Two identical jaws, one turned over, close on each other in a child's hand-held claw and must hold anything from a playing card to a 45 mm lid, or a small round object, up to 20 g. Taking the closing line as y = 0 and x = 0 abreast of the inner pivot, with the tips toward -x, each jaw turns on two links at (0, 13) and (14.5, 34.5) mm, on pins with 7 mm heads and legs of 2.5 x 1.1 mm, and swings outward almost without turning. It should reach at least 50 mm ahead of the inner pivot; a full thumb push puts 39 N on the front of the grip, the pivots have some play that lets the jaws splay under load, and 40,000 jaws are made a year for dry indoor use.

A flat 3 mm plywood profile, laser-cut, gives the toothed edge at no extra cost and serves both sides when turned over. The 2.8 mm holes just pass the pin's legs.

The card decides the closing edge. Only the front tooth reaches y = 0, with a 1.2 mm flat. The rear tooth stands back 0.9 mm and the throat at least 1.2 mm, so when play lets the jaws splay, the front still pinches first.

For round objects the edge opens into half an oval, 30 mm long between the end teeth, with five gullets and six teeth. The two middle teeth stop 7 mm from the closing line, which leaves 14 mm between opposite jaws.

The back is one broad arc. Behind the deepest gullet about 15 mm of wood remains, and 39 N at the front tooth bends it to 39 x 16 / 112 = 6 MPa. The tip is rounded at 2 mm.

The model, in CadQuery:

```python
"""Jaw."""

import cadquery as cq

PLY = 3
C = (-22, 34.5)  # outer pivot, with x from the claw's origin, 36.5 behind the inner pivot
D = (-36.5, 13)  # inner pivot, from the same origin; the jaw itself is drawn from x = 0 abreast of it
PIVOT_HOLE = 2.8  # just passes the corners of a split pin's legs
JAW_BACK = [(-61, 10), (-24.5, 34.5), (13.5, 45)]
JAW_LOBE = [(16, 43), (20.5, 34.5), (16, 25.5)]
JAW_HEEL = [(6, 11), (5.2, 8.2), (4, 6)]
JAW_THROAT = [(-1.8, 1.2), (-11, 3.2)]  # stands back, so that the front teeth meet first when the load splays the jaws
REAR_TOOTH_BACK = 0.9  # the rear tooth stands back likewise
JAW_NIB = [(-51, 2), (-55.5, 1)]
MOUTH_AT = -30.7
HALF_MOUTH = [(1.1, 13.7), (2.7, 7), (3.7, 7), (6.4, 12.7), (8.6, 12), (9, 4.4), (10, 4.4), (13.5, 9), (15.3, 7.7), (15, 0), (16.2, 0)]
JAW_TIP_R = 2

rear = [(MOUTH_AT + x, max(y, REAR_TOOTH_BACK)) for x, y in reversed(HALF_MOUTH)]
front = [(MOUTH_AT - x, y) for x, y in HALF_MOUTH]
jaw = (
    cq.Workplane("XY")
    .moveTo(*JAW_BACK[0])
    .threePointArc(*JAW_BACK[1:])
    .lineTo(*JAW_LOBE[0])
    .threePointArc(*JAW_LOBE[1:])
    .lineTo(*JAW_HEEL[0])
    .threePointArc(*JAW_HEEL[1:])
    .polyline([*JAW_THROAT, *rear, *front, *JAW_NIB], includeCurrent=True)
    .close()
    .pushPoints([(0, D[1]), (C[0] - D[0], C[1])])
    .circle(PIVOT_HOLE / 2)
    .extrude(PLY)
    .edges("|Z")
    .edges("<X")
    .fillet(JAW_TIP_R)
)

result = jaw
```
